Behind a hatch in an instrument's rear panel sits a 20 W flash lamp that is changed from time to time. The hatch needs a removable cover that also lets the cooling air out. Datum: the hatch's middle, x and z in the plane of the panel (mm).

- Hatch: 114 wide, 66 high, in a flat 2 mm panel.
- M3 threads in the panel at (-33, 39) and (63, -15).
- The surrounding housing begins at x -59 and z -42, and stands 5 behind the panel.
- A 60 mm fan, with about 1850 mm² of free area, blows through the bay. The cover shouldn't throttle it.
- Mains parts share the enclosure, so the cover must not feed a fire, and fingers must stay out.
- It is undone with a hand tool.
- 150 a year.

Air and fingers settle the pattern: thirteen upright slots, 3.5 mm wide and 56 mm high, at 8 mm pitch. Together they open about 2500 mm², more than the fan itself, and no finger goes through 3.5 mm.

The sheet is 2 mm ABS of a V0 grade, which puts itself out. It doesn't conduct, and a router cuts it flat with no mould to pay for; a 3 mm cutter fits the slots and their 1.5 mm corners. It mustn't go on a laser, which melts ABS and drives hydrogen cyanide out of it.

Its outline is 127.5 x 84 mm. It laps the hatch by 12 mm on the right and at the top, where the screws are, and by 6 mm below. On the left only 1.5 mm is possible, because the housing begins there; 0.5 mm of gap remains.

Two 3.4 mm holes take the M3 screws, one at the top and one on the right.

The model, in CadQuery:

```python
"""Lamp cover. Closes the hatch through which the lamp is changed, and lets the cooling air out. Origin: the middle of the hatch."""

import cadquery as cq

SHEET = 2
LAMP_SCREWS = [(-33, 39), (63, -15)]

# The normal of XZ is -y, so a negative extrusion goes towards +y.
cover = (
    cq.Workplane("XZ")
    .moveTo(-58.5, -39)
    .rect(69 + 58.5, 45 + 39, centered=False)
    .extrude(-SHEET)
    .edges("|Y")
    .fillet(3)
)

slots = (
    cq.Workplane("XZ")
    .rarray(8, 1, 13, 1)
    .rect(3.5, 56)
    .extrude(-SHEET)
    .edges("|Y")
    .fillet(1.5)
)

holes = cq.Workplane("XZ").pushPoints(LAMP_SCREWS).circle(3.4 / 2).extrude(-SHEET)

result = cover.cut(slots).cut(holes)
```
